A jaw screw in a lathe chuck must turn without travelling. Design the piece that holds it, put in from the back of the chuck.

Heights are from the chuck's back face. The screw lies radially at height 21 in a 15 mm bore. It is 14.95 mm across, with a neck 8 mm in diameter and 6 mm wide, filleted R0.8, directly above your piece. Thrust along the screw is up to 4.7 kN, either way. A jaw slides over the screw with its underside at 26.3.

The iron body offers a stepped hole square to the screw: 16 mm from the back up to 9.5, then 14 mm into the screw's bore. The iron yields at 370 MPa. An adapter may fill the back up to height 3.5, so keep the piece above that.

Assembly has a 10 kN bench press. Owners must be able to get the piece out with hand tools to clean the screw. Quantity: 12,000 a year, four per chuck.

The piece is a stepped plug with a notched blade on top. It is 16MnCr5, turned, tapped and milled, with the blade case hardened against the rubbing shoulders and the fits ground.

Head and shank are 16.02 and 14.02 mm, at most 0.02 mm tight. I estimate that this presses on the iron with up to 130 MPa, which together with the hoop tension makes an equivalent stress of about 230 MPa at the hole's wall. The thrust comes on top, so a tighter fit would risk the 370 MPa yield. The head stops on the step, with its tail 0.2 mm clear of the adapter. A run-out groove under the head frees the grinding wheel.

The blade is 5.9 mm thick for 0.1 mm of end play, and its notch is 8.4 mm wide. It is 13.8 mm across, so it slips through the 14 mm hole and enters the neck before the press fit bites. Its tips are chamfered 1.5 mm to clear the curve of the screw's bore, and end at height 25.2, 1.1 mm under the jaw.

Beside the blade the plug rises as a saddle, 0.2 mm clear of the thread. An M5 hole in the tail takes a puller.

The model, in OpenSCAD:

```openscad
// Thrust fork. z is measured from its tail, which sits FORK_Z above the chuck's back face; AXIS_Z and FORK_STOP_Z are heights from that face.

$fn = 96;

AXIS_Z = 21;
SEAT_D = 15;
NECK_D = 8;
NECK_W = 6;
HEAD_HOLE_D = 16;
SHANK_HOLE_D = 14;
FORK_STOP_Z = 9.5;
FORK_FIT = 0.02;  // at the most, on head and shank
HEAD_D = HEAD_HOLE_D + FORK_FIT;
SHANK_D = SHANK_HOLE_D + FORK_FIT;
HEAD_L = 5.8;
SHANK_TOP = 12.2;
FORK_L = 21.5;
FORK_Z = FORK_STOP_Z - HEAD_L;
BLADE_D = SHANK_HOLE_D - 0.2;  // enters the neck before the fit bites
BLADE_T = NECK_W - 0.1;
BLADE_FILLET = 1;
BLADE_CHAMFER = 0.6;  // leads the blade in and clears the neck's fillets
TIP_CHAMFER = 1.5;
NOTCH_W = NECK_D + 0.4;
SADDLE_W = SEAT_D + 0.4;
NOTCH_Z = AXIS_Z - FORK_Z;
LEAD_IN = 0.1;
LEAD_IN_L = 0.4;
FORK_CHAMFER = 0.2;
RUN_OUT_D = SHANK_HOLE_D - 0.4;  // for the grinding wheel
RUN_OUT_W = 1;
PULLER_D = 5;  // M5, for drawing the fork out
PULLER_DEPTH = 5.5;
PULLER_DRILL_D = 4.2;
PULLER_DRILL_DEPTH = 7.2;
DRILL_POINT = tan(20);  // height over radius of a 140 degree point

head_r = HEAD_D / 2;
shank_r = SHANK_D / 2;
blade_r = BLADE_D / 2;
run_out_r = RUN_OUT_D / 2;
puller_r = PULLER_D / 2;
drill_r = PULLER_DRILL_D / 2;
slot_l = 2 * FORK_L - NOTCH_Z;  // between the slots' centres, well past the fork's end
chamfer_w = NOTCH_W + 2 * BLADE_CHAMFER;
eps = 0.01;

module fork() {
    rotate_extrude()
        polygon([
            [0, PULLER_DRILL_DEPTH + drill_r * DRILL_POINT], [drill_r, PULLER_DRILL_DEPTH],
            [drill_r, PULLER_DEPTH], [puller_r, PULLER_DEPTH], [puller_r, 0],
            [head_r - FORK_CHAMFER, 0], [head_r, FORK_CHAMFER],
            [head_r, HEAD_L - LEAD_IN_L], [head_r - LEAD_IN, HEAD_L],
            [run_out_r, HEAD_L], [run_out_r, HEAD_L + RUN_OUT_W], [shank_r, HEAD_L + RUN_OUT_W],
            [shank_r, SHANK_TOP - LEAD_IN_L], [blade_r, SHANK_TOP],
            [blade_r, FORK_L - TIP_CHAMFER], [blade_r - TIP_CHAMFER, FORK_L], [0, FORK_L],
        ]);
}

// Turns a round tool's axis to +x, starting at x, and draws the tool out along z
module slot(x) {
    hull()
        for (z = [NOTCH_Z, NOTCH_Z + slot_l])
            translate([x, 0, z])
                rotate([0, 90, 0])
                    children();
}

// The blade stands in the screw's neck and the notch straddles it; beside the blade the shank rises round the thread as a saddle
module saddle() {
    slot(BLADE_T / 2)
        rotate_extrude()
            polygon(concat(
                [[0, head_r], [0, 0]],
                [for (a = [-90 : 5 : 0])
                    [SADDLE_W / 2 - BLADE_FILLET + BLADE_FILLET * cos(a),
                     BLADE_FILLET + BLADE_FILLET * sin(a)]],
                [[SADDLE_W / 2, head_r]]
            ));
}

module notch() {
    slot(-BLADE_T / 2 - eps)
        cylinder(h = BLADE_T + 2 * eps, d = NOTCH_W);
}

module notch_chamfer() {
    slot(BLADE_T / 2 - BLADE_CHAMFER - eps)
        cylinder(h = BLADE_CHAMFER + 2 * eps, r1 = NOTCH_W / 2 - eps, r2 = chamfer_w / 2 + eps);
}

module tip_chamfer() {
    rotate([90, 0, 0])
        linear_extrude(height = 2 * head_r, center = true)
            polygon([
                [BLADE_T / 2 - BLADE_CHAMFER - eps, FORK_L + eps],
                [BLADE_T / 2 + eps, FORK_L - BLADE_CHAMFER - eps],
                [BLADE_T / 2 + eps, FORK_L + eps],
            ]);
}

difference() {
    fork();
    notch();
    for (side = [0, 1])
        mirror([side, 0, 0]) {
            saddle();
            notch_chamfer();
            tip_chamfer();
        }
}
```
